- Main plate of a small racing quadcopter; it joins motors, battery and electronics.
- Datum: middle of the four motors, upper face; x left, y aft, in mm.
- Motors hang below at (±26.5, ±26.5), each on three M1.4 screws on a 6.6 circle; the 1.5 shaft's end stands 0.1 proud.
- 40 mm propellers turn below and draw air past the plate.
- M1.6 screws: (±9.8, -30.6) and (±13.3, 35.8) into a moulded cover with some scatter; (±18, 0) onto steel sleeves of 2.1.
- Pilots: 1.9 at (0, ±18) and (0, 40.3); 1.4 at (±3.8, -26.4); 2.8 at (±13, 0).
- A 16.5 wide pack lies on top, y -25.2 to 38.8.
- A transmitter below, 5.5 x 8.5 at (0, -27.6), sheds 0.8 W into the plate.
- A connector below, 10.2 wide, y 32 to 42, needs a roof.
- Load: 20 N upward at any motor.
- 6,000 a year.

The plate must be stiff, let air through and carry heat, so I cut a truss from 1.5 mm 7075-T6 by laser and tumble it.

Each motor pad has two struts. At the front the short 2 mm nose strut is the stiffer of the two and takes most of the load: if it alone took 20 N over 14 mm, it would see 20 x 14 / 0.75 = 373 MPa, against about 500 at yield. Inside corners are rounded by 1.2 mm to spread the stress.

Pads follow the three screws as lobes, with a 3.2 mm hole that clears the shaft's end. A 2.8 mm spine and a 7 mm cross run under the pack. Two slots in the cross take the 2.8 mm pilots at their outer ends.

The front and rear screw holes are 2.0 mm, to find inserts in a moulded part. The middle ones are 1.7 mm, since a 2.1 mm sleeve needs a rim to bear on.

Two tongues 12 mm wide finish the ends: the front one takes the transmitter's heat, the rear one roofs the connector.

CAD program (CadQuery, mm):

```python
"""Truss plate."""

import math
import cadquery as cq

WHEELBASE = 75
ARM = WHEELBASE / 2 / math.sqrt(2)
PLATE_T = 1.5
PLATE_FILLET = 1.2
MOTOR_PCD, MOTOR_HOLE = 6.6, 1.5  # the three-hole M1.4 face of 1102 motors
PAD_R, LOBE_R, SHAFT_HOLE = 3.3, 2.1, 3.2
STRUT_ANGLE, STRUT_W, STRUT_L = 107, 2.7, 25  # from the front left motor to the side node
NOSE_STRUT = ((24, -28), (11, -29.3), 2)
TAIL_STRUT = ((24, 28.4), (14.5, 34.4), 2.4)
FRONT_SCREW, REAR_SCREW = (9.8, -30.6), (13.3, 35.8)
BOARD_PITCH = 25.5  # the 25.5 x 25.5 whoop board pattern, standing on its corner
BOARD_R = BOARD_PITCH / math.sqrt(2)
MID_SCREW = (BOARD_R, 0)
SCREW_HOLE, PIN_HOLE, PEG_HOLE = 1.7, 2.1, 1.6
END_HOLE = 2  # ISO 273 coarse at the front and rear screws, so that they find the inserts of the moulded cover
NODE_R = 3
CROSS_W, CROSS_END, CROSS_SLOT = 7, 20.6, (5, 13, 3)
SPINE_W, NOSE_BAR_Y, TAIL_BAR_Y = 3, -30, 34.8
TONGUE_W, NOSE_TONGUE, TAIL_TONGUE = 12, -22.5, 42.8  # one takes the transmitter's heat, the other roofs the XT30
MOUNT_PEG = (3.8, -26.4)
SILL_PEG = (0, 40.3)
BOARD_HOLES = [(BOARD_R, 0), (-BOARD_R, 0), (0, BOARD_R), (0, -BOARD_R)]


def polar(r, angle, about=(0, 0)):
    return about[0] + r * math.cos(math.radians(angle)), about[1] + r * math.sin(math.radians(angle))


def both(point):
    return [point, (-point[0], *point[1:])]


def bar(a, b, width):
    """A round-ended bar from a to b."""
    dx, dy = b[0] - a[0], b[1] - a[1]
    return (
        cq.Workplane()
        .center((a[0] + b[0]) / 2, (a[1] + b[1]) / 2)
        .slot2D(math.hypot(dx, dy) + width, width, math.degrees(math.atan2(dy, dx)))
        .extrude(-PLATE_T)
    )


def discs(points, r):
    return cq.Workplane().pushPoints(points).circle(r).extrude(-PLATE_T)


def corner_places():
    """Each motor's centre and the heading of its side strut: front left, rear left, rear right, front right."""
    return [((ARM, -ARM), STRUT_ANGLE), ((ARM, ARM), -STRUT_ANGLE), ((-ARM, ARM), STRUT_ANGLE - 180), ((-ARM, -ARM), 180 - STRUT_ANGLE)]


def motor_holes():
    return [polar(MOTOR_PCD / 2, heading + turn, at) for at, heading in corner_places() for turn in (60, 180, 300)]


def pin_holes():
    return BOARD_HOLES[2:] + [SILL_PEG]


def blend(wire, r):
    """The wire with its inside corners rounded."""
    return wire.offset2D(r)[0].offset2D(-r)[0]


def truss_outline():
    """The wires of the truss, the outer one first."""
    truss = discs([at for at, _ in corner_places()], PAD_R)
    for at, heading in corner_places():
        truss = truss.union(bar(at, polar(STRUT_L, heading, at), STRUT_W))
    truss = truss.union(discs(motor_holes(), LOBE_R))
    for a, b, width in (NOSE_STRUT, TAIL_STRUT):
        for start, end in zip(both(a), both(b)):
            truss = truss.union(bar(start, end, width))
    truss = (
        truss.union(discs(both(FRONT_SCREW) + both(REAR_SCREW) + BOARD_HOLES[2:], NODE_R))
        .union(bar(*both((CROSS_END - CROSS_W / 2, 0)), CROSS_W))
        .union(bar((0, NOSE_BAR_Y), (0, TAIL_BAR_Y), SPINE_W - 0.2))
        .union(bar(*both((FRONT_SCREW[0], NOSE_BAR_Y)), SPINE_W))
        .union(bar(*both((REAR_SCREW[0], TAIL_BAR_Y)), SPINE_W))
    )
    for root, tip in ((NOSE_BAR_Y - 1, NOSE_TONGUE), (TAIL_BAR_Y - 1, TAIL_TONGUE)):
        tongue = (
            cq.Workplane()
            .center(0, (root + tip) / 2)
            .rect(TONGUE_W, tip - root)
            .extrude(-PLATE_T)
            .edges("|Z")
            .fillet(1.5)
        )
        truss = truss.union(tongue)
    face = truss.faces(">Z").val()
    return [blend(face.outerWire(), PLATE_FILLET)] + [blend(w, -PLATE_FILLET) for w in face.innerWires()]


plate = (
    cq.Workplane()
    .newObject(truss_outline())
    .toPending()
    .extrude(-PLATE_T)
    .pushPoints(both(((CROSS_SLOT[0] + CROSS_SLOT[1]) / 2, 0)))
    .slot2D(CROSS_SLOT[1] - CROSS_SLOT[0] + CROSS_SLOT[2], CROSS_SLOT[2])
    .cutThruAll()
    .pushPoints([at for at, _ in corner_places()])
    .hole(SHAFT_HOLE)
    .pushPoints(motor_holes())
    .hole(MOTOR_HOLE)
    .pushPoints(both(MID_SCREW))
    .hole(SCREW_HOLE)
    .pushPoints(both(FRONT_SCREW) + both(REAR_SCREW))
    .hole(END_HOLE)
    .pushPoints(pin_holes())
    .hole(PIN_HOLE)
    .pushPoints(both(MOUNT_PEG))
    .hole(PEG_HOLE)
)

result = plate
```
